- Three in each robot vacuum: one on each wheel motor and one on the gear motor that lifts its scanner. One piece for all, 300,000 a year.
- Shaft: 3.0 across, with a flat 1.0 from its centre. The pinion must hold by its own grip.
- Mating gears: acetal, 37 teeth, module 0.6, 20 degrees, profile shift -0.3, at a centre distance of 15.0. Their faces are 3 wide at the wheels and 4 wide at the lift.
- Wheels: 5,300 rpm, 12 mN m at most.
- Lift: slow, 39 mN m in use and 140 mN m if it stalls.
- Quiet, with a little grease at most.

The centre distance and the mating gear leave 13 teeth: 2 × 15 / 0.6 − 37. So few teeth would be undercut at the root, unless the profile is shifted by at least (17 − 13) / 17 = 0.24. A shift of +0.3 clears that and balances the mating gear's −0.3.

The width is 4.2, to cover the widest mate. A stalled lift is the worst load: 140 / 3.9 = 36 N on the tooth, or 140 / 4.68 = 30 N when it bears at the tip. With sharp corners at the root, the teeth would be only 0.97 mm thick there, and a stall would give about 6 × 30 × 1.3 / (4 × 0.97²) = 62 MPa, before the corner's own notch effect: too much for damp nylon. So the roots are rounded by 0.2 mm, which the mating teeth still clear. The teeth are then 1.07 mm thick where they bend most, and a stall gives about 6 × 30 × 1.25 / (4 × 1.07²) = 49 MPa. That is near what damp nylon stands, so it is for rare stalls only. Normal lifting gives about 14 MPa.

PA6 runs more quietly on acetal than acetal on itself, and wears less. The bore is 0.03 tight all round, flat included, so the pinion presses on and the flat takes the torque. Nearly 1.9 mm of nylon remains between bore and tooth root. It is moulded, because cutting teeth at this number would cost far more.

The part in CadQuery (millimetres):

```python
"""Pinion."""

import math
import cadquery as cq

PRESS = 0.03  # interference a side of knurled pins, flatted shafts and bearings in plastic
MODULE = 0.6
PINION_TEETH = 13
SHIFT = 0.3
BACKLASH = 0.1
PINION_WIDTH = 4.2
TOOTH_ROOT_R = 0.2  # on the corners between the teeth, for a stalled lift


def polar(radius, angle):
    return radius * math.cos(math.radians(angle)), radius * math.sin(math.radians(angle))


def flatted(radius, flat):
    """A shaft's section with a flat toward +y."""
    x = math.sqrt(radius**2 - flat**2)
    return cq.Workplane("XY").moveTo(x, flat).threePointArc((0, -radius), (-x, flat)).close()


def gear(teeth, shift, phase=90):
    """Involute spur gear, 20 degrees, with a tooth pointing along phase."""
    pitch, pressure = MODULE * teeth / 2, math.radians(20)
    base, tip, root = pitch * math.cos(pressure), pitch + MODULE * (1 + shift), pitch - MODULE * (1.25 - shift)
    involute = lambda a: math.tan(a) - a
    thickness = MODULE * (math.pi / 2 + 2 * shift * math.tan(pressure)) - BACKLASH / 2
    half = lambda r: math.degrees(thickness / (2 * pitch) + involute(pressure) - involute(math.acos(min(base / r, 1))))
    foot = max(base, root)
    middle = (foot + tip) / 2
    point = lambda r, side, angle: polar(r, angle + side * half(r))

    outline = cq.Workplane("XY").moveTo(*point(root, -1, phase))
    for k in range(teeth):
        angle = phase + 360 * k / teeth
        if k:
            outline = outline.lineTo(*point(root, -1, angle))
        if foot > root:
            outline = outline.lineTo(*point(foot, -1, angle))
        outline = (
            outline.threePointArc(point(middle, -1, angle), point(tip, -1, angle))
            .lineTo(*point(tip, 1, angle))
            .threePointArc(point(middle, 1, angle), point(foot, 1, angle))
        )
        if foot > root:
            outline = outline.lineTo(*point(root, 1, angle))
    return outline.close()


pinion = gear(PINION_TEETH, SHIFT).extrude(PINION_WIDTH)

# of the edges along the teeth, those at the roots lie nearest the axis
root_radius = MODULE * (PINION_TEETH / 2 - 1.25 + SHIFT)
pinion = (
    pinion.edges("|Z")
    .filter(lambda e: math.hypot(e.Center().x, e.Center().y) < root_radius + 0.01)
    .fillet(TOOTH_ROOT_R)
)

pinion = pinion.cut(flatted(1.5 - PRESS, 1 - PRESS).extrude(PINION_WIDTH))

result = pinion
```
